This is the outer skin of the robot's arm, a flat paddle that hangs from the shoulder. One part should do for left and right, 200 a year. It's what visitors see, so I want a softly domed face with fine panel lines.

Measure down from the shoulder axis. Behind the skin is a 4 mm metal carrier, 155 mm wide, running from 32 above the axis to 447 below. Its outer face is bowed lengthwise to a 950 mm radius, with the crest 140 below. The carrier takes all pulls on the arm; the skin takes knocks. Three screws come through it on the centreline, 70, 200 and 400 below. A lead needs 16 mm of height above the carrier. A lit arrow must show through: outer corners 45 either side at 232 and the tip at 362; inner corners 33 either side at 232 and the notch at 304. The robot's width limit leaves 72 mm outside the carrier.

A domed shell in two hundreds a year suits vacuum forming: a simple tool, 5 mm ABS sheet, then a router for trimming. With its sides and 10 mm of trimming edge the shell has about 1.6 times the area of its outline, so the sheet draws down to about 3 mm on average, the wall drawn here; 3 mm sheet would leave less than 2 mm. It is painted gold.

The shell is about 157 mm wide and 485 mm long, so it just covers the carrier. Its face stands 35 mm over the carrier's crest, which leaves 32 mm inside, ample for the lead. Across the width the face has a 400 mm radius, and the edges are rounded by 10 mm so that the sheet does not thin at a sharp corner. The sides have 3° of draft to release from the tool.

The router trims the rim to the carrier's 950 mm bow, with 0.1 mm to spare, and cuts the arrow's window. It also cuts the panel lines, 1.5 mm wide and 0.7 mm deep, leaving most of the wall. The outline is symmetrical, so one part fits both arms. There are no screw holes in the face: blocks bonded inside will take the three screws.

The part in FreeCAD (millimetres):

```python
"""Paddle: x runs fore and aft, y up from the shoulder axis and z outward, with the carrier's crest at z = 288."""

import math
import FreeCAD as App
import Part
from FreeCAD import Vector

WALL = 3  # formed ABS covers
BOND = 0.1
BOW_R, BOW_Y, BOW_X, PADDLE_T, PADDLE_CROWN, PADDLE_ROUND = 950, -140, 288, 35, 400, 10
PADDLE = [(58, 36, 16), (82, -90, 400), (80, -275, 350), (18, -451, 24)]  # half outline at PADDLE_FOOT
PADDLE_FOOT = 232
PADDLE_DRAFT = 3
CHEVRON = [(0, -362, 2), (45, -232, 2), (33, -232, 2), (0, -304, 2)]
PANEL_LINES = [[(46, 22), (46, -38), (30, -62), (30, -160)], [(30, -118), (-62, -118)]]  # the right paddle is the same piece
PANEL_GROOVE = (1.5, 0.7)  # width, depth


def outline(corners, z=0, inset=0):
    """A wire at height z through (x, y, corner radius), drawn in by inset at its convex corners."""
    arcs = []
    for i, (x, y, radius) in enumerate(corners):
        corner = Vector(x, y, z)
        before = corners[i - 1]
        after = corners[(i + 1) % len(corners)]
        u = (Vector(before[0], before[1], z) - corner).normalize()
        v = (Vector(after[0], after[1], z) - corner).normalize()
        inward = (u + v).normalize()
        half_angle = u.getAngle(v) / 2
        center = corner + inward * (radius / math.sin(half_angle))
        tip = corner + inward * (inset / math.sin(half_angle))
        r = radius - inset
        reach = r / math.tan(half_angle)
        arcs.append((tip + u * reach, center - inward * r, tip + v * reach))
    edges = []
    for arc, following in zip(arcs, arcs[1:] + arcs[:1]):
        edges.append(Part.Arc(*arc).toShape())
        edges.append(Part.LineSegment(arc[2], following[0]).toShape())
    return Part.Wire(edges)


def mirrored(half):
    """Corners of a symmetric outline from those on its +x side."""
    return half + [(-x, y, r) for x, y, r in half[::-1] if x]


def bow(lift):
    """The cylinder of the carrier's bowed outer face, with lift added to its radius."""
    # pointing along -x keeps the seam on the far side from the paddle
    return Part.makeCylinder(BOW_R + lift, 400, Vector(200, BOW_Y, BOW_X - BOW_R), Vector(-1, 0, 0))


def crown(inset):
    """The doubly curved outer face of a paddle."""
    axis_point, axis_dir = Vector(0, BOW_Y, BOW_X - BOW_R), Vector(1, 0, 0)
    half = 120
    r = PADDLE_CROWN - inset
    center_z = BOW_X + PADDLE_T - PADDLE_CROWN
    side_z = center_z + math.sqrt(r**2 - half**2)
    left, right = Vector(-half, BOW_Y, side_z), Vector(half, BOW_Y, side_z)
    base = Part.makePolygon([left, Vector(-half, BOW_Y, BOW_X - half), Vector(half, BOW_Y, BOW_X - half), right])
    top = Part.Arc(right, Vector(0, BOW_Y, center_z + r), left).toShape()
    section = Part.Face(Part.Wire(base.Edges + [top]))
    return section.rotated(axis_point, axis_dir, -15).revolve(axis_point, axis_dir, 40)


def paddle_body(inset):
    height = 110
    draw_in = height * math.tan(math.radians(PADDLE_DRAFT))
    foot = outline(mirrored(PADDLE), PADDLE_FOOT, inset)
    head = outline(mirrored(PADDLE), PADDLE_FOOT + height, inset + draw_in)
    body = Part.makeLoft([foot, head], True, True).common(crown(inset))
    # the rim of the crown: every other edge touches the foot
    rim = [e for e in body.Edges if e.BoundBox.ZMin > PADDLE_FOOT + 1]
    return body.makeFillet(PADDLE_ROUND - inset, rim)


def slot(a, b, width):
    """A round-ended face at BOW_X, with its end arcs centred on a and b."""
    a, b = Vector(a[0], a[1], BOW_X), Vector(b[0], b[1], BOW_X)
    along = (b - a).normalize() * (width / 2)
    side = Vector(-along.y, along.x, 0)
    return Part.Face(Part.Wire([
        Part.LineSegment(a - side, b - side).toShape(),
        Part.Arc(b - side, b + along, b + side).toShape(),
        Part.LineSegment(b + side, a + side).toShape(),
        Part.Arc(a + side, a - along, a - side).toShape(),
    ]))


chevron = Part.Face(outline(mirrored(CHEVRON))).extrude(Vector(0, 0, 400))

runs = [
    slot(a, b, PANEL_GROOVE[0]).extrude(Vector(0, 0, 2 * PADDLE_T))
    for line in PANEL_LINES
    for a, b in zip(line, line[1:])
]
grooves = runs[0].multiFuse(runs[1:]).removeSplitter()
grooves = grooves.cut(crown(PANEL_GROOVE[1]))

paddle = paddle_body(0)
paddle = paddle.cut(bow(BOND))
paddle = paddle.cut(paddle_body(WALL))
paddle = paddle.cut(chevron)
paddle = paddle.cut(grooves)

result = paddle.removeSplitter()
Part.show(result)
```
